Please design the visible roof frame of a balance's draught shield. It covers the rail below it and keeps the sliding top door down.

Datum: the rail face on which the door runs is height 0; y counts rearward from the front edge of the shut door. The door is 3 mm glass, 144 mm wide and 176 mm long. It must stop at y = 0 and slide 135 mm out at the back, where its front edge lifts with 1.4 N. Its handle, 60 mm wide and 10 mm deep, stands on the glass at y = 15 and travels with it.

The rail has four cups, 7 mm across, with floors at -6.5 and 3.2 mm holes, at (±76, 36) and (±76, 121). Its rear tongue, 148 mm wide, runs out to y = 186. Ribs on the rail, 1.6 mm thick and 2.8 mm high, guide the door's long edges and leave gaps at the cups. Side doors at x = ±83 to ±86, tops at -3.4, also leave rearward. Corner posts reach x = ±89.5 and y = -8, tops at -2.5. The screws that hold the rail on them, at (±82.5, -2) and (±77.5, 163), sit on 9 mm washers, and their heads reach 3 mm above the rail face. 2,500 a year, wiped clean.

The frame is a shallow lid, 187 x 192 mm and 17.5 mm high, moulded in ABS with 2.3 mm walls. That size takes it round the corner posts.

Its ceiling lies 0.7 mm above the door's glass. The window, 138 x 151 mm, leaves a 3 mm lip over each long edge, and these lips take the 1.4 N when the open door tips. The window runs from y = 4 to 155, which is just far enough for the handle's travel. A rib under the ceiling stops the shut door at y = 0.

Slots in the back wall let out the three doors and the tongue. They widen downward at 4 degrees, so the two mould halves close against each other there and no slide is needed.

Four bosses, 6 mm at the tip, stand in the rail's cups. Tapping screws enter them from below, so the top stays smooth.

The model, in CadQuery:

```python
"""Top frame, in the balance's coordinates: the rail face is at z = 327.5, the front edge of the shut door at y = -76."""

from math import radians, tan
import cadquery as cq

SIDES = (-1, 1)
UP = (0, 0, 1)
DOWN = (0, 0, -1)
GLASS, PLAY = 3, 0.3
DOOR_X = 83
POST_TOP = 325
FRAME_Z, FRAME_TOP, FRAME_WALL = 316, 333.5, 2.3
FRAME_SIZE, FRAME_Y = (187, 192), 8
FRAME_CROWN = [(FRAME_Z, 0), (324, 0.9), (FRAME_TOP, 5.2)]
WINDOW, WINDOW_Y = (138, 151), 3.5
TOP_DOOR_HALF, TOP_DOOR_Y = 72, (-76, 100)
TOP_GUIDE_W = 1.6
FRAME_SCREWS, CUP_Z = [(s * 76, y) for s in SIDES for y in (-40, 45)], 319
FRAME_ROOT = 0.6


def peg(x, y, z, d, length, draft):
    """A drafted boss or core pin, d across at its tip z; it runs up by length, or down if that is negative."""
    root = d / 2 + abs(length) * tan(radians(draft))
    return cq.Solid.makeCone(
        d / 2, root, abs(length), cq.Vector(x, y, z), cq.Vector(*(UP if length > 0 else DOWN))
    )


def frame_form(inset):
    sections = []
    for z, crown in FRAME_CROWN:
        width, depth = (side - 2 * (crown + inset) for side in FRAME_SIZE)
        outline = cq.Workplane("XY", origin=(0, FRAME_Y, z)).rect(width, depth).val()
        sections.append(outline.fillet2D(11 - crown - inset, outline.Vertices()))
    form = cq.Workplane(obj=cq.Solid.makeLoft(sections))
    if inset:
        above = cq.Workplane("XY", origin=(0, FRAME_Y, FRAME_TOP - inset)).box(
            200, 200, 10, centered=(True, True, False)
        )
        form = form.cut(above)
    return form.faces(">Z").edges().fillet(2)


def door_slot(x, width, top):
    """Where a door leaves the top frame at the back"""
    height = top - FRAME_Z
    spread = 2 * height * tan(radians(4))
    return (
        cq.Workplane("XY", origin=(x, TOP_DOOR_Y[1] + 2, FRAME_Z))
        .rect(width + spread, 18 + spread)
        .workplane(offset=height)
        .rect(width, 18)
        .loft(ruled=True)
    )


ceiling = FRAME_TOP - FRAME_WALL
frame = frame_form(0).cut(frame_form(FRAME_WALL))

# front stop of the top door, and screw bosses
stop = (
    cq.Workplane("XY", origin=(0, TOP_DOOR_Y[0] - 0.7, ceiling - 2.9))
    .box(2 * TOP_DOOR_HALF, 1.4, 2.9, centered=(True, True, False))
    .edges("|Z")
    .fillet(0.6)
)
frame = frame.union(stop)
for x, y in FRAME_SCREWS:
    frame = frame.union(cq.Workplane(obj=peg(x, y, CUP_Z + 2, 6, ceiling - CUP_Z - 2, 1)))

# roots of the stop and the bosses
frame = frame.edges(
    cq.selectors.BoxSelector((-80, -78, ceiling - 0.01), (80, 50, ceiling + 0.01))
).fillet(FRAME_ROOT)

for x, y in FRAME_SCREWS:
    frame = frame.cut(cq.Workplane(obj=peg(x, y, ceiling, 2.2, CUP_Z - ceiling, 0.5)))

window = (
    cq.Workplane("XY", origin=(0, WINDOW_Y, ceiling))
    .placeSketch(cq.Sketch().rect(*WINDOW).vertices().fillet(4).reset())
    .extrude(FRAME_WALL, taper=-3)
)
frame = frame.cut(window)

frame = frame.cut(door_slot(0, 2 * (TOP_DOOR_HALF + PLAY + TOP_GUIDE_W) + 1, ceiling))
for s in SIDES:
    frame = frame.cut(door_slot(s * (DOOR_X + GLASS / 2), GLASS + 1, POST_TOP))

result = frame
```
